A robot's main harness, 40 mm across, rises through the middle of its turning joint and must be kept apart from the gears and grease around it. Design the fixed pipe for it; we need 400 a year. Heights count from the base's deck, which has a bore of 100 mm, 6 mm deep, in a faced ring of 156 mm. From 17 mm up, a turning part with a 160 mm bore surrounds the pipe. Inside that, a reducer's input with a 100 mm bore spins round the pipe from 70 mm up, and a gear with a 96 mm bore from 157 to 211 mm, both at up to 1,280 rpm. A lip seal for a 90 mm shaft, held in the turret, rides on the pipe from 215 to 223 mm at up to 95°/s. The harness twists by 180° each way inside.

The seal sets the outside at 90 mm, which leaves 3 mm all round inside the spinning gear. An 80 mm bore gives the 40 mm harness room to twist and leaves a 5 mm wall, stiff enough to stay clear of the gear.

The pipe ends 230 mm above the deck, 7 mm past the seal. A 1 mm chamfer in the bore there takes the sharp edge away from the cables. Outside, the same chamfer would be too small to lead the seal on: it would start at 88 mm, where a seal for a 90 mm shaft needs 85.5 mm or less, so the lip could fold or tear as the turret comes down. The outside therefore has a taper 4 mm long at 30° to the axis, down to 85.4 mm; it begins 3 mm above the seal.

At the foot a 99.96 mm spigot, 5 mm long, centres the pipe in the deck, so the seal runs true. A flange of 140 x 8 mm takes four M6 screws on a 122 mm circle. It stays inside the 160 mm bore above, and with 6 mm screw heads it ends at 14 mm, below the turning part. A bead of flange sealant under it keeps the grease from creeping through to the cables.

I turn it from C45 hollow bar. Spigot and seal surface are round the same axis, and little metal is wasted in the bore. The seal surface is then plunge-ground to Ra 0.2 to 0.8 µm, because the fine spiral that turning leaves would wear the lip and carry grease past it.

The model, in build123d:

```python
"""Cable pipe."""

from collections import namedtuple
from math import acos, cos, radians, sin, tan
from build123d import *

CUT = Mode.SUBTRACT
Holes = namedtuple("Holes", "plane at d depth tap sink ream point", defaults=(None, None, False, 140))
Seat = namedtuple("Seat", "plane d depth hole cored fit", defaults=(0, False, True))
Facing = namedtuple("Facing", "plane d hole stock", defaults=(0, 3))
Flat = namedtuple("Flat", "plane length width stock", defaults=(3,))
Keyseat = namedtuple("Keyseat", "plane length width depth")
Groove = namedtuple("Groove", "d start width radius", defaults=(0,))
Bolts = namedtuple("Bolts", "plane at m length grip head", defaults=("Screw",))
Turned = namedtuple("Turned", "start outside inside chamfer", defaults=((), 0.5))  # rows: (diameter, up to z)


def up(z, x=0, y=0):
    return Plane((x, y, z), (1, 0, 0), (0, 0, 1))


def polar(r, angle):
    return r * cos(radians(angle)), r * sin(radians(angle))


def circle(d, count, first=None):
    return [polar(d / 2, (180 / count if first is None else first) + 360 * k / count) for k in range(count)]


def box(x0, x1, y0, y1, r=0):
    return [(x0, y0, r), (x1, y0, r), (x1, y1, r), (x0, y1, r)]


def clearance_for(bolts, thickness=0):
    top = thickness or bolts.grip
    sink = (COUNTERBORE[bolts.m], top - bolts.grip) if top > bolts.grip else None
    if bolts.head == "Countersunk screw":
        sink = (2.24 * bolts.m, 0)
    return Holes(bolts.plane.offset(top), bolts.at, CLEARANCE[bolts.m], top + 1, sink=sink)


CLEARANCE = {3: 3.2, 4: 4.5, 5: 5.5, 6: 6.6, 8: 9, 10: 11, 12: 13.5, 16: 17.5, 20: 24}
COUNTERBORE = {6: 11, 8: 14, 10: 17.5, 12: 20, 16: 26, 20: 33}
LEAD_IN = 0.8
CABLE_PIPE = Turned(-5, [(99.96, 0), (140, 8), (90, 230)], [(80, 230)], 1)
SEAL_TAPER = [(45, 226), (42.7, 230)]  # (radius, z): it leads the turret's lip seal on
PIPE_BOLTS = Bolts(up(0), circle(122, 4), 6, 16, 8)


def outline(plane, corners):
    """A face through these corners, each rounded by its radius."""
    spots, ends = [Vector(c[0], c[1]) for c in corners], []
    for k, (p, corner) in enumerate(zip(spots, corners)):
        a, b = (spots[k - 1] - p).normalized(), (spots[(k + 1) % len(spots)] - p).normalized()
        r, half = corner[2] if len(corner) > 2 else 0, acos(max(-1, min(1, a.dot(b)))) / 2
        ends.append([p + a * (r / tan(half)), p + (a + b).normalized() * (r / sin(half) - r), p + b * (r / tan(half))] if r else [p])
    edges = []
    for before, here in zip(ends[-1:] + ends, ends):
        if (before[-1] - here[0]).length > 1e-6:
            edges.append(Edge.make_line(before[-1], here[0]))
        if len(here) == 3:
            edges.append(Edge.make_three_point_arc(*here))
    face = Face(Wire(edges))
    return plane * (face if face.normal_at().Z > 0 else -face)


def spin(plane, corners, mode=Mode.ADD):
    """Revolves corners (radius, height) about the plane's z."""
    revolve(outline(Plane(plane.location * Plane.XZ.location), corners), Axis(plane.origin, plane.z_dir), mode=mode)


def contour(start, rows, chamfer, way=1):
    """(radius, z) along stepped diameters, the outer corners chamfered; way is -1 in a bore."""
    points, z = [], start
    for k, (d, end) in enumerate(rows):
        for at, inward, other in ((z, 1, k - 1), (end, -1, k + 1)):
            step = way * (d - rows[other][0]) / 2 if 0 <= other < len(rows) else 2 * chamfer
            c = min(chamfer, step / 2)
            points += [(d / 2 - way * c, at), (d / 2, at + inward * c)][::inward] if c > 0.1 else [(d / 2, at)]
        z = end
    return points


def contours(shape):
    """The outside and the inside of a turned piece."""
    outer, inner = contour(shape.start, shape.outside, shape.chamfer), contour(shape.start, shape.inside, shape.chamfer, -1)
    if inner and inner[-1][1] < outer[-1][1]:
        inner[-2:] = [(inner[-2][0], inner[-1][1]), (0, inner[-1][1]), (0, outer[-1][1])]
    return outer, inner or [(0, shape.start), (0, outer[-1][1])]


def cutters(cut):
    """The room that a machined feature takes out."""
    def spun(points, at=((0, 0),)):
        solid = Solid.revolve(outline(Plane.XZ, points), 360, Axis.Z)
        return [cut.plane.location * Pos(*p) * solid for p in at]

    if isinstance(cut, Flat):
        return [Solid.extrude(outline(cut.plane, box(-cut.length / 2, cut.length / 2, -cut.width / 2, cut.width / 2, 10)), cut.plane.z_dir * (cut.stock + 1))]
    if isinstance(cut, Keyseat):
        slot = box(-cut.length / 2, cut.length / 2, -cut.width / 2, cut.width / 2, cut.width / 2)
        return [Solid.extrude(outline(cut.plane.offset(1), slot), cut.plane.z_dir * -(cut.depth + 1))]
    r = cut.d / 2
    if isinstance(cut, Groove):
        return [Solid.revolve(outline(Plane.XZ, box(r, r + 10, cut.start, cut.start + cut.width, cut.radius)), 360, Axis.Z)]
    if isinstance(cut, Facing):
        return spun(box(cut.hole / 2, r, 0, cut.stock + 1))
    if isinstance(cut, Seat):
        mouth = [(r + LEAD_IN, 0), (r, -LEAD_IN)] if cut.fit else [(r, 0)]
        return spun([(0, 0), *mouth, (r, -cut.depth), (0, -cut.depth)])
    wall = [(r, -cut.depth), (0, -cut.depth - r / tan(radians(cut.point / 2)))]
    if cut.tap:
        wall = [(cut.tap[0] / 2, -cut.tap[1]), (r, -cut.tap[1])] + wall
    r = wall[0][0]
    if not cut.sink:
        return spun([(0, 1), (r, 1), *wall], cut.at)
    wide, deep = cut.sink[0] / 2, cut.sink[1]
    return spun([(0, 1), (wide, 1), (wide, -deep), (r, -deep if deep else r - wide), *wall], cut.at)


def machine(*cuts):
    for cut in cuts:
        add(cutters(cut), mode=CUT)


def make_cable_pipe():
    outer, inner = contours(CABLE_PIPE)
    outer[-2:] = SEAL_TAPER  # in place of the outer chamfer at the top
    with BuildPart() as part:
        spin(up(0), outer + inner[::-1])
        machine(PIPE_HOLES)
    return part.part


PIPE_HOLES = clearance_for(PIPE_BOLTS)

result = make_cable_pipe()
```
